- In a three-axis camera head, this arm hangs from the pan motor and carries the roll motor behind the camera.
- Datum: the point where the three axes cross; y to the rear, z up, mm.
- Pan motor: faces down at z 97, with a 26 mm face.
- Roll motor: 36 mm across, with its mounting face 75 behind the datum; the motor reaches forward from there. The roll axis rises 12° to the rear.
- Both motors: 10 mm pilot, two M3 threads 9 either side of the axis in the fore-and-aft upright plane. Leads pass through the hollow shafts and must not chafe.
- Room: the moving camera reaches z 82. A payload box starts at y 96, and the arm pans 150° each way.
- Load: 0.46 kg centred on the datum, counted twice for landings, so 9 N.
- Light and stiff. 100 a year.

The two motor faces must keep their angle, or the camera's axes will not cross. So the arm is milled from solid 6061-T6 rather than bent: the profile from both sides, then each motor seat from its own face.

It is a strip 16 mm wide and 5 mm thick that runs back under the pan motor, turns down on a 36 mm outer radius, and ends 14 mm past the roll axis. Its underside at z 92 clears the camera by 10 mm. Its back reaches about 81 mm, inside the payload box's 96.

Stress is low. Even beside the roll motor's pilot hole, where 5.9 mm of width is left, 9 N × 80 mm / 24.6 mm³ = 29 MPa. The thickness is there for stiffness.

At the pan end the strip widens to a 26 mm disc that matches the motor's face. The 10.1 mm holes centre the motors, and from the other side each takes a plastic bush that keeps the leads off the edge.

The part in build123d (millimetres):

```python
"""Pan arm. About the point where the gimbal's axes cross."""

import math
from build123d import *

PLATE = 2
GIMBAL_Z = -272
RAKE = 12  # the roll axis rises to the rear
DAMPER_TOP = -122
DAMPER_H = 13
HOUSING_TOP = DAMPER_TOP - DAMPER_H - PLATE
HOUSING_DECK = 12
DRIVE_H = 26
DRIVE_PILOT = 10
DRIVE_SCREW = 9
PAN_DISC = 26
YOKE_W = 16
YOKE_T = 5
ROLL_BACK = 75
PAN_FACE = HOUSING_TOP - HOUSING_DECK - DRIVE_H - GIMBAL_Z
CLEAR = {2.5: 2.9, 3: 3.4}
DOWN = (Align.CENTER, Align.CENTER, Align.MAX)


def bore(d, depth):
    Cylinder(d / 2, depth, align=DOWN, mode=Mode.SUBTRACT)


def outline(points, r=0):
    area = sum(a[0] * b[1] - a[1] * b[0] for a, b in zip(points, points[1:] + points[:1]))
    with BuildSketch() as s:
        Polygon(*(points if area > 0 else points[::-1]), align=None)
        if r:
            fillet(s.vertices(), r)
    return s.sketch


def panel(x0, x1, y0, y1, r=0):
    return outline([(x0, y0), (x1, y0), (x1, y1), (x0, y1)], r)


def polar(r, angle):
    return r * math.cos(math.radians(angle)), r * math.sin(math.radians(angle))


def drive_holes(depth, play=0.1):
    """For a gimbal motor: its pilot, which is also the way for the leads, and two screws."""
    bore(DRIVE_PILOT + play, depth)
    with GridLocations(0, 2 * DRIVE_SCREW, 1, 2):
        bore(CLEAR[3], depth)


def elbow(a, b, t, r, tips, rake=0):
    """A bent strip of thickness t: along y = b from x = -tips[0], round a corner, and down at a from the origin to tips[1] past it."""
    out, up = Vector(*polar(1, rake)), Vector(*polar(1, rake + 90))
    corners = [out * (a - k) + up * ((b - k - (a - k) * out.Y) / up.Y) for k in (0, t)]
    ends = [out * (a - k) - up * tips[1] for k in (0, t)]
    with BuildSketch() as s:
        add(outline([(-tips[0], b), *((v.X, v.Y) for v in (corners[0], *ends, corners[1])), (-tips[0], b - t)]))
        for corner, radius in zip(corners, (r, r - t)):
            fillet(s.vertices().sort_by_distance(corner)[0], radius)
    return s.sketch


def motor_seat(d):
    """A disc at the end of an arm that runs along x."""
    with BuildSketch() as s:
        Circle(d / 2)
        add(panel(0, d / 2 + 6, -YOKE_W / 2, YOKE_W / 2))
        fillet([v for v in s.vertices() if 0 < v.X < d / 2 and v.Y], 4.2)
    return s.sketch


back = ROLL_BACK + YOKE_T
with BuildPart() as p:
    extrude(Plane.YZ * elbow(back, PAN_FACE, YOKE_T, 36, (0, 14), RAKE), YOKE_W / 2, both=True)
    extrude(Pos(0, 0, PAN_FACE) * Rot(0, 0, 90) * motor_seat(PAN_DISC), -YOKE_T)
    with Locations((0, 0, PAN_FACE), Rot(RAKE, 0, 0) * Pos(0, back, 0) * Rot(-90, 0, 0)):
        drive_holes(YOKE_T)

result = p.part
```
